Design the front rim of a camera lens, which takes screw-in filters and moves with the glass. Heights in mm, forward from the face it rests on.

- It rests on a flange 40.6 across, round a 28.4 collar.
- Three M1.6 screws at radius 17.9, at 90, 210 and 330°, hold it. Three other heads, 2.5 across, stand on the flange at 30, 150 and 270°.
- Filters: M49 x 0.75, with at least 2 mm of free thread.
- A name ring shares that thread. Its 48 mm foot stands on this part's floor; its thread starts 1.05 above the foot and is 2.05 long.
- A focus ring with a 51.4 bore turns round it.
- It may reach 7 forward.
- An even push of 50 N on the rim.
- Silver outside, no reflections inside.
- Yearly need: 20,000.

The 51.4 mm bore outside and the M49 thread inside leave little wall, so the ring is turned 6061: 51 mm across, with 1 mm of metal outside the thread. It is drilled, then anodised clear outside and black inside.

A 0.6 mm floor carries it on the flange. The 50 N push acts 4.7 mm outside the flange's edge. That is 235 N mm over a section modulus of 127 × 0.6²/6 = 7.6 mm³, about 31 MPa.

Three 1.7 mm holes take its own screws, and three of 2.8 mm clear the other heads, so the floor lies flat.

The thread runs from 1.5 to 6.0 mm. The name ring fills it up to 3.7 mm, which leaves 2.3 mm, about three turns, for a filter. A short skirt, 0.4 mm deep, runs round the rear edge.

CAD program (OpenSCAD, mm):

```openscad
// Front ring, about z, with +z forward. The face it rests on is at z = 9.3, so take 9.3 off z for the brief's heights.

$fn = 96;

FIT = 0.05;
TAP_CLEAR = 1.7;
CELL_R = 14.2;
CELL_FLANGE_TOP = 9.3;
CELL_SCREWS = [30, 150, 270];
RING_SCREWS = [90, 210, 330];
CELL_SCREW_R = 17.9;
FILTER_THREAD = [49, 10.8, 15.3];
FILTER_DEEP = 0.4;
FILTER_R = FILTER_THREAD[0] / 2;
FRONT_R = 25.5;
FRONT_TOP = FILTER_THREAD[2];
FRONT_FLOOR = [CELL_FLANGE_TOP, 9.9];
FRONT_SKIRT_Z = 8.9;
HEAD_CLEAR = 2.8;
FRONT_RING = [
    [CELL_R + FIT, FRONT_FLOOR[0]],
    [FRONT_R - 0.8, FRONT_FLOOR[0]],
    [FRONT_R - 0.8, FRONT_SKIRT_Z],
    [FRONT_R, FRONT_SKIRT_Z],
    [FRONT_R, FRONT_TOP - 0.4],
    [FRONT_R - 0.4, FRONT_TOP],
    [FILTER_R, FRONT_TOP],
    [FILTER_R, FILTER_THREAD[1]],
    [FILTER_R - FILTER_DEEP, FILTER_THREAD[1]],
    [FILTER_R - FILTER_DEEP, FRONT_FLOOR[1]],
    [CELL_R + FIT, FRONT_FLOOR[1]]
];
eps = 0.01;

module holes(angles, d, z0, z1) {
    for (a = angles)
        rotate(a)
            translate([CELL_SCREW_R, 0, z0 - eps])
                cylinder(d = d, h = z1 - z0 + 2 * eps);
}

module ring() {
    difference() {
        rotate_extrude($fn = 192)
            polygon(FRONT_RING);
        holes(RING_SCREWS, TAP_CLEAR, FRONT_FLOOR[0], FRONT_FLOOR[1]);
        holes(CELL_SCREWS, HEAD_CLEAR, FRONT_FLOOR[0], FRONT_FLOOR[1]);
    }
}

ring();
```
